Job: the fixed internal gear of a small planetary stage in a prosthetic hand.

Its seat is a 20 mm bore, 3.2 mm deep, in the underside of a hardened steel housing whose wall is 1 mm thick there. Three bronze planets run in it: module 0.4, 15 teeth, 20° pressure angle, 3 mm wide, on a circle of 5.4 mm radius round the same axis. The sun has 12 teeth. In assembly the housing is lowered over the planets, which already stand on their carrier, so the teeth have to find each other blind.

When the hand is forced, the gear must pass 0.37 N m to the housing, about 15 N at each planet. It runs in grease. There is no room for screws or pins. We build 150 hands a year.

Sun and planets settle the tooth count: 12 + 2 x 15 = 42. The load on the teeth is light, so 42CrMo4 will do without hardening. That is why the gear is a piece of its own: its teeth are broached in soft steel, which the hardened housing wouldn't allow.

It is turned to 20.05 mm, for 0.05 mm of interference in the housing. I estimate 25 MPa at the joint. With a friction of 0.1 that holds 25 x 176 mm² x 10 mm x 0.1 = 4.4 N m, over ten times what is asked, so it needs no key.

The width is 3.2 mm, the full depth of the seat. The tooth tips lie on 16.24 mm and the roots on 17.8 mm, which leaves 1.1 mm of solid rim. The tips are chamfered on the underside, where the planets enter.

The model, in CadQuery:

```python
"""Ring gear. Its teeth are chamfered underneath, where they meet the planets."""

import math
import cadquery as cq


def polar(radius, angle):
    return radius * math.cos(math.radians(angle)), radius * math.sin(math.radians(angle))


PLANET_MODULE = 0.4
RING_TEETH = 42
BACKLASH = 0.04
HOUSING_BORE = 20
HOUSING_Z = 1.3
WEB_Z = 4.5


def gear(module, teeth, backlash=BACKLASH, above=1.0, below=1.25):
    """Involute teeth of 20 degrees, the first on +X."""
    pressure, pitch = math.radians(20), module * teeth / 2
    base, tip, root = pitch * math.cos(pressure), pitch + above * module, pitch - below * module

    def half(r):
        roll = math.acos(min(base / r, 1))
        thick = module * math.pi / 2 - backlash
        return math.degrees(thick / 2 / pitch + math.tan(pressure) - pressure - math.tan(roll) + roll)

    middle = 0.6 * root + 0.4 * tip
    outline = cq.Workplane("XY").moveTo(*polar(root, -half(root)))
    for turn in (360 * k / teeth for k in range(teeth)):
        outline = (
            outline
            .threePointArc(polar(middle, turn - half(middle)), polar(tip, turn - half(tip)))
            .threePointArc(polar(tip, turn), polar(tip, turn + half(tip)))
            .threePointArc(polar(middle, turn + half(middle)), polar(root, turn + half(root)))
            .threePointArc(polar(root, turn + 180 / teeth), polar(root, turn + 360 / teeth - half(root)))
        )
    return outline.close()


RING_GEAR_PRESS = 0.05
RING_GEAR_PILOT = PLANET_MODULE * (RING_TEETH - 2)

length = WEB_Z - HOUSING_Z
inner = RING_GEAR_PILOT / 2
outer = (HOUSING_BORE + RING_GEAR_PRESS) / 2

blank = (
    cq.Workplane("XZ")
    .polyline([
        (inner + 0.5, 0),
        (outer - 0.2, 0),
        (outer, 0.2),
        (outer, length - 0.2),
        (outer - 0.2, length),
        (inner, length),
        (inner, 0.5),
    ])
    .close()
    .revolve(360, (0, 0, 0), (0, 1, 0))
)

ring_teeth = gear(PLANET_MODULE, RING_TEETH, backlash=-BACKLASH, above=1.25, below=0.7).extrude(length)

result = blank.cut(ring_teeth)
```
